Hand knobs hold the two covers of a dust filter shut. Each knob needs a thread in the filter's front, and a stop that keeps the cover from crushing its gasket.

Count from the outer face of the front, a 316L plate 6 thick. The sponge gasket is 6 high when free and should be squeezed to 4. The cover is 6 thick, with a hole of 9 for the knob. The knob has a stainless M8 stud that reaches 16 past the cover's outer face. Nothing may stick out behind the front plate, as insulation lies behind two of the knobs. That space is outside the gas. The gasket's edge comes as near as 18 to the knob's axis.

A hand-tight knob pulls with about 1.25 kN (2 N m / (0.2 × 8 mm)), and suction on the cover adds some 0.2 kN. One cover is opened monthly. The filter runs at 110 °C, at times 130. There are five knobs on a filter: 200 seats a year.

The plate alone could hold an M8 thread, but it would give the cover no stop. A small turned bush does both jobs.

Its collar stands 4 mm off the plate. The cover comes to rest on it, so the gasket is squeezed by a third however hard the knob is turned. The collar is 18 across. Round the cover's 9 hole that leaves 191 mm² of contact. The stud turns in paste, for the reason below, so the same 2 N m can pull with 2.1 kN (2 N m / (0.12 × 8 mm)). With the suction, 2300 / 191 = 12 MPa marks neither part. The collar also stays 9 mm clear of the gasket.

A spigot of 12 goes through the plate and centres the bush for welding. It is 6 long and ends flush behind. The M8 thread runs right through, 10 mm in all. That is exactly what the stud has left after the cover, so it is fully engaged and nothing sticks out. A through thread is also easy to tap and cannot leak, as there is no gas behind it.

I turn it from 316L bar, which welds to the plate. Bar work suits 200 a year. But the stud is stainless too, and two such threads can gall and seize when they are turned dry. So each stud gets anti-seize paste for stainless steel, fit for 130 °C, before it is first screwed in, and fresh paste whenever it has run dry.

The part in CadQuery (millimetres):

```python
"""Knob seat. Tapped M8. A cover comes to rest on its collar, which sets the gasket's squeeze."""

import cadquery as cq

FILTER_FRONT_T = 6
KNOB_SEAT_DS = (18, 12)
SOFT_SEAL_T = 4

collar, spigot = KNOB_SEAT_DS

result = (
    cq.Workplane("XY")
    .circle(collar / 2)
    .extrude(SOFT_SEAL_T)
    .union(cq.Workplane("XY").circle(spigot / 2).extrude(-FILTER_FRONT_T))
    .faces(">Z")
    .workplane()
    .hole(8)  # M8; the knob's stainless stud goes in with anti-seize paste, as it can gall when dry
)
```
